Each wrist joint of a robot is closed at the back by a lid that also gets rid of the drive's heat. The hall is full of cardboard dust.

Take the housing's rim as z = 0, outward positive. The rim is 118 mm outside and 96 mm inside, with three M3 threads on a 107 mm circle, 120° apart and one of them toward the housing's neck. A hot metal block ends at z = 1.9, beside the axis, mostly on the half turned away from the housing's neck. A soft thermal pad lies on it and works best in a gap of 3.1 mm. Cables round the board reach up to z = -10.

Fitters have to get the lid off after years of service, without harming the paint or the seal. It carries no load beyond a knock. 900 a year.

A soft pad needs a fixed gap, so the inner face lies at 1.9 + 3.1 = 5 mm. With a roof of 7 mm the lid stands 12 mm out.

A spigot enters the rim by 7 mm, clear of the cables. Its groove holds an O-ring of 2.5 mm cord, squeezed to 2.1 mm, against the dust. Because that ring sticks with time, two notches 2 mm high in the edge take a blade. Three M3 screws sit in counterbores.

Five grooves, 3 mm wide and 4 mm deep, add about 40 % to the outer face. They lie on the neck's half, so the roof keeps its full 7 mm over nearly all of the hot block and spreads the heat sideways. Under the grooves 3 mm remains.

6061 conducts well and anodises. The lid is turned, then the grooves, notches and screw seats are milled. Tumbling takes the edges off.

CAD program (CadQuery, mm):

```python
"""Cap small."""

from math import cos, radians, sin
import cadquery as cq

CLEAR = {3: 3.4, 4: 4.5, 5: 5.5, 6: 6.6, 8: 9, 12: 13.5, 16: 17.5}
LEAD = 0.5  # lead-in chamfer
GROOVE_W = 3.15
GLAND = 2.1
CAP_SPIGOT = 7
CAP_ROOF = 7
PRY_NOTCH = (12, 2)  # diameter, height
CAP_ANGLES = [0, 120, 240]
PRY_ANGLES = [90, 270]
FIN_SLOT, FIN_DEPTH = 3, 4

d = 118
cap_t = 12
fins = (10, 6.5, 5)  # first groove, pitch, count
rim_d = 96
cap_screw = (3, 14)
cap_pcd = (d + rim_d) / 2
cap_grip = cap_t - cap_screw[0] - 1


def polar(d, angles):
    """Points on a bolt circle."""
    return [(d / 2 * cos(radians(a)), d / 2 * sin(radians(a))) for a in angles]


# z = 0 on the housing's rim
r, spigot = d / 2, (rim_d - 0.2) / 2
edge = cap_t / 4
cap_profile = [
    (0, cap_t),
    (0, cap_t - CAP_ROOF),
    (spigot - 5, cap_t - CAP_ROOF),
    (spigot - 5, -CAP_SPIGOT),
    (spigot - LEAD, -CAP_SPIGOT),
    (spigot, -CAP_SPIGOT + LEAD),
    (spigot, 0),
    (r - LEAD, 0),
    (r, LEAD),
    (r, cap_t - edge),
    (r - edge, cap_t),
]

# Bottom radius and lower flank of the O-ring's groove
bottom, low = rim_d / 2 - GLAND, -CAP_SPIGOT + 1.85
ring_groove = (
    cq.Workplane("XZ")
    .moveTo(bottom, low)
    .rect(4, GROOVE_W, centered=False)
    .revolve(360, (0, 0, 0), (0, 1, 0))
)

first, pitch, count = fins
fin_grooves = [(first + k * pitch, 0) for k in range(count)]

m = cap_screw[0]
base = cq.Workplane("XY")
top = cq.Workplane("XY", origin=(0, 0, cap_t))

lid = (
    cq.Workplane("XZ")
    .polyline(cap_profile)
    .close()
    .revolve(360, (0, 0, 0), (0, 1, 0))
    .cut(ring_groove)
)
lid = lid.copyWorkplane(top).pushPoints(fin_grooves).rect(FIN_SLOT, d).cutBlind(-FIN_DEPTH)
lid = (
    lid.copyWorkplane(top)
    .pushPoints(polar(cap_pcd, CAP_ANGLES))
    .cboreHole(CLEAR[m], 2 * m, cap_t - cap_grip, cap_t)
)
# a blade levers the cap off its O-ring here
lid = (
    lid.copyWorkplane(base)
    .pushPoints(polar(d, PRY_ANGLES))
    .circle(PRY_NOTCH[0] / 2)
    .cutBlind(PRY_NOTCH[1])
)

result = lid
```
